Owners change the two AAA cells of an outdoor wall keypad through this door, by thumb, at 8 to 20 N. It must slide down and come off. Datum in mm: x from centre, y from the body's lower edge, z from the wall.

- Front housing above: seam y 33 at z 24, leaning 3°. Its skin carries on over the door: 60 wide, end R60, corners R10, ridge z 26, panel z 24. Latch window 17.2 wide; sill top z 17.8, inner face y 34; headroom to z 20.4.
- Rear housing: top edge z 15; rails x ±26.5 to ±27.6, z 16.8 to 18.2, y 15.5 to 32, tapered; their walls reach z 21.4.
- Two spring arms in that edge, meeting at x 0, rise 0.6 there when the keypad's cover opens.
- Cells: across, y 15 and 26.5, tops z 15.75.

Rain, sun, -20 to 60 °C. 300,000 a year.

I mould it in ASA, which keeps its colour and has enough spring for a latch. One side core, entering from the top end, shapes the rail grooves and frees the latch arm. The grooves have flared mouths, so the door centres itself.

The latch arm is 16.2 mm wide, 1.3 mm thick and about 12 mm long to the barb's tip. Crossing the sill lifts it 0.8 mm: 1.5 x 1.3 x 0.8 / 11.9² = 1.1% strain at most, since its post gives too. The barb holds on a face at 60 degrees to the slide, which a thumb can overcome, and enters at 41 degrees. It rests 0.4 mm into the sill and so keeps the seam pulled shut. I estimate 11 N to open, to be tested.

Two ribs on the face, 17 mm long and 0.6 mm high, give the thumb its grip. Two inside end 0.5 mm above the cells and keep them in place. The lower rim has an arch 0.6 mm deep over the spring arms.

The model, in FreeCAD:

```python
"""Battery door."""

import FreeCAD as App
import Part
from FreeCAD import Vector
from math import atan2, cos, radians, sin, tan

WIDTH, LENGTH, BOW, CORNER = 60, 119.5, 60, 10
DEPTH, SEAM_Z, BEVEL_Z, PANEL_Z = 26, 15, 23.5, 24  # depths
WALL, DRAFT = 2, 0.6
CEILING = PANEL_Z - WALL
FLANK, RIDGE_OUT, RIDGE_IN, PANEL_IN = 1.2, 5, 6.3, 8.3  # creases of the face, in from the outline
DOOR_Y, DOOR_GAP, DOOR_LEAN = 33, 0.1, 3
ARM_LIFT, ARM_ARCH_R = 0.6, 300  # the opening cover lifts the rear housing's spring arms, into a shallow arch in the door's rim
BRACE_Y = 34  # inner face of the front housing's wall, where the latch's sill ends
GRIP_L, GRIP_W, GRIP_H, GRIP_YS = 17, 2.2, 0.6, (14.5, 19)
FENCE_IN = 7.2
CELL_YS = (15, 26.5)
CELL_Z = 10.4
SADDLE_D = 10.6
SADDLE_XS = (-16, -7, 7, 16)
BAY_X = 25.3
BAY_OUT = 26.5
BAY_TOP = 21.4
RAIL_Y, RAIL_Z, RAIL_H, RAIL_W, RAIL_PLAY, SLIDE_PLAY, LEAD_IN = 13.5, 16.8, 1.4, 1.1, 0.15, 0.2, 0.7
LATCH_W, LATCH_SLIT, LATCH_ROOT, LATCH_END, LATCH_Z, LATCH_T, BARB, BARB_RAMP = 16.2, 1.6, 22.2, 35.3, 17.9, 1.3, 0.9, 30
LATCH_PRELOAD = 0.4
DOOR_Z = SEAM_Z + DOOR_GAP


def slope(height, angle=DRAFT):
    return height * tan(radians(angle))


def outline(z, *runs):
    """A closed wire at height z, of lines (two points) and arcs (three points)."""
    edges = []
    for run in runs:
        points = [Vector(x, y, z) for x, y in run]
        curve = Part.LineSegment(*points) if len(points) == 2 else Part.Arc(*points)
        edges.append(curve.toShape())
    return Part.Wire(edges)


def body_plan(inset, z):
    """Straight sides, two bowed ends and round corners, drawn in by inset."""
    half, x, r = WIDTH / 2 - inset, WIDTH / 2 - CORNER, CORNER - inset
    rise = ((BOW - CORNER) ** 2 - x ** 2) ** 0.5
    low, high = BOW - rise, LENGTH - BOW + rise  # centres of the corners
    reach = (BOW - inset) / (BOW - CORNER)
    ax, ay = x * reach, BOW - rise * reach  # where the bow meets the corner
    turn = atan2(rise, x) / 2
    mx, my = x + r * cos(turn), low - r * sin(turn)  # middle of the corner's arc
    return outline(
        z,
        [(-ax, ay), (0, inset), (ax, ay)],
        [(ax, ay), (mx, my), (half, low)],
        [(half, low), (half, high)],
        [(half, high), (mx, LENGTH - my), (ax, LENGTH - ay)],
        [(ax, LENGTH - ay), (0, LENGTH - inset), (-ax, LENGTH - ay)],
        [(-ax, LENGTH - ay), (-mx, LENGTH - my), (-half, high)],
        [(-half, high), (-half, low)],
        [(-half, low), (-mx, my), (-ax, ay)],
    )


def stack(*sections, blends=()):
    """A ruled loft through the sections; blends: (height, radius) of the creases that are rounded."""
    body = Part.makeLoft(list(sections), True, True)
    for z, radius in blends:
        body = body.makeFillet(radius, [e for e in body.Edges if abs(e.CenterOfMass.z - z) < 1e-4])
    return body


def polygon(points):
    return Part.makePolygon(points + points[:1])


def block(x0, x1, y0, y1, z0, z1):
    """A rib or pocket of these sizes at z0, drafted toward z1."""
    sections = [
        polygon([
            Vector(x0 + i, y0 + i, z),
            Vector(x1 - i, y0 + i, z),
            Vector(x1 - i, y1 - i, z),
            Vector(x0 + i, y1 - i, z),
        ])
        for z, i in ((z0, 0), (z1, slope(abs(z1 - z0))))
    ]
    return Part.makeLoft(sections, True, True)


def along(x0, x1, y0, y1, z0, z1):
    """A pocket of these sizes at y0 that widens toward y1, for a side core."""
    sections = [
        polygon([
            Vector(x0 - i, y, z0 - i),
            Vector(x1 + i, y, z0 - i),
            Vector(x1 + i, y, z1 + i),
            Vector(x0 - i, y, z1 + i),
        ])
        for y, i in ((y0, 0), (y1, slope(y1 - y0)))
    ]
    return Part.makeLoft(sections, True, True)


def across(width, *points):
    """A side profile of (y, z) points, extruded to both sides."""
    profile = polygon([Vector(-width / 2, y, z) for y, z in points])
    return Part.Face(profile).extrude(Vector(width, 0, 0))


def prism(z0, z1, *points):
    """A plan of (x, y) points between two heights."""
    plan = polygon([Vector(x, y, z0) for x, y in points])
    return Part.Face(plan).extrude(Vector(0, 0, z1 - z0))


def both(shape):
    return shape.fuse(shape.mirror(Vector(0, 0, 0), Vector(1, 0, 0)))


def top_face(shape):
    return max(shape.Faces, key=lambda f: f.CenterOfMass.z)


def door_line(z):
    """The y of the door's edge at the seam with the front housing, at height z."""
    return DOOR_Y - DOOR_GAP + slope(z - PANEL_Z, DOOR_LEAN)


def face_form():
    """The outside that the front housing and the door share: flank, bevel, ridge and sunken panel."""
    form = stack(body_plan(0, SEAM_Z), body_plan(FLANK, BEVEL_Z), body_plan(RIDGE_OUT, DEPTH),
                 blends=[(BEVEL_Z, 1.5), (DEPTH, 2)])
    form = form.cut(stack(body_plan(PANEL_IN, PANEL_Z), body_plan(RIDGE_IN, DEPTH), blends=[(PANEL_Z, 1.5)]))
    rim = min(top_face(form).Wires, key=lambda w: w.Length)
    return form.makeFillet(1, rim.Edges)


def face_room():
    """The hollow behind the face, with a groove under the ridge that keeps the wall even"""
    groove = DEPTH - WALL - 0.3
    room = stack(body_plan(WALL, SEAM_Z), body_plan(WALL + 1, BEVEL_Z - 1.2), body_plan(RIDGE_OUT, groove))
    return room.cut(stack(body_plan(FENCE_IN, CEILING), body_plan(RIDGE_IN - 0.5, groove)))


def grip(y):
    """A low bar with round ends and a rounded top, across the panel."""
    x, r = (GRIP_L - GRIP_W) / 2, GRIP_W / 2
    slot = outline(
        PANEL_Z,
        [(-x, y - r), (x, y - r)],
        [(x, y - r), (x + r, y), (x, y + r)],
        [(x, y + r), (-x, y + r)],
        [(-x, y + r), (-x - r, y), (-x, y - r)],
    )
    bar = Part.Face(slot).extrude(Vector(0, 0, GRIP_H))
    return bar.makeFillet(GRIP_H - 0.1, top_face(bar).Edges)


def door_form():
    top = DEPTH + 1
    extent = across(2 * WIDTH, (-1, DOOR_Z), (door_line(DOOR_Z), DOOR_Z), (door_line(top), top), (-1, top))
    return face_form().common(extent).fuse([grip(y) for y in GRIP_YS])


def door_pockets(end):
    """Drafted along Y as far as end: the two slits in the seam, and the gap over the latch arm and the grooves with their flared mouths"""
    pad, mouth = BAY_OUT + SLIDE_PLAY - 0.4, DOOR_Y - 0.5
    return [
        along(-LATCH_W / 2 - 0.3, LATCH_W / 2 + 0.3, LATCH_ROOT, end, LATCH_Z + LATCH_T, CEILING + 0.05),
        both(along(LATCH_W / 2 + 0.05, LATCH_W / 2 + LATCH_SLIT - 0.05, DOOR_Y - 0.55, end, CEILING - 1, PANEL_Z + 0.5)),
        both(along(BAY_X + 0.5, BAY_OUT + RAIL_W + SLIDE_PLAY, RAIL_Y, end, RAIL_Z - RAIL_PLAY, RAIL_Z + RAIL_H + RAIL_PLAY)),
        both(prism(DOOR_Z, BAY_TOP + 0.3, (pad, mouth - 2.5), (pad + 0.4 + LEAD_IN, mouth), (pad + 0.5 + LEAD_IN, end), (pad, end))),
    ]


catch, heel = BRACE_Y - LATCH_PRELOAD, LATCH_ROOT - 1.6
tip = catch + slope(BARB, BARB_RAMP)

room = face_room().cut(
    both(block(BAY_OUT + SLIDE_PLAY - 0.1, WIDTH, RAIL_Y - 1.5, 2 * DOOR_Y, DEPTH, SEAM_Z))  # pads for the grooves
)
door = door_form().cut(room)

# room for the rear housing's spring arms to rise
door = door.cut(
    Part.makeCylinder(ARM_ARCH_R, RAIL_Y, Vector(0, 0, DOOR_Z + ARM_LIFT - ARM_ARCH_R), Vector(0, 1, 0))
)

# ribs that keep the cells in their saddles
for x in SADDLE_XS[::3]:
    door = door.fuse(
        block(x - 0.6, x + 0.6, CELL_YS[0] - 2, CELL_YS[1] + 2, CEILING, CELL_Z + SADDLE_D / 2 + 0.55)
    )

# latch arm; its barb is drawn into the sill, and pulls the seam shut
door = door.fuse(
    across(LATCH_W, (heel, CEILING), (heel + 0.1, LATCH_Z), (catch, LATCH_Z), (tip, LATCH_Z - BARB), (tip + 0.15, LATCH_Z - BARB),
           (LATCH_END, LATCH_Z), (LATCH_END, LATCH_Z + LATCH_T), (LATCH_ROOT + 1, LATCH_Z + LATCH_T), (LATCH_ROOT + 1, CEILING))
)

for pocket in door_pockets(LATCH_END + 1):
    door = door.cut(pocket)

result = door.removeSplitter()
Part.show(result)
```
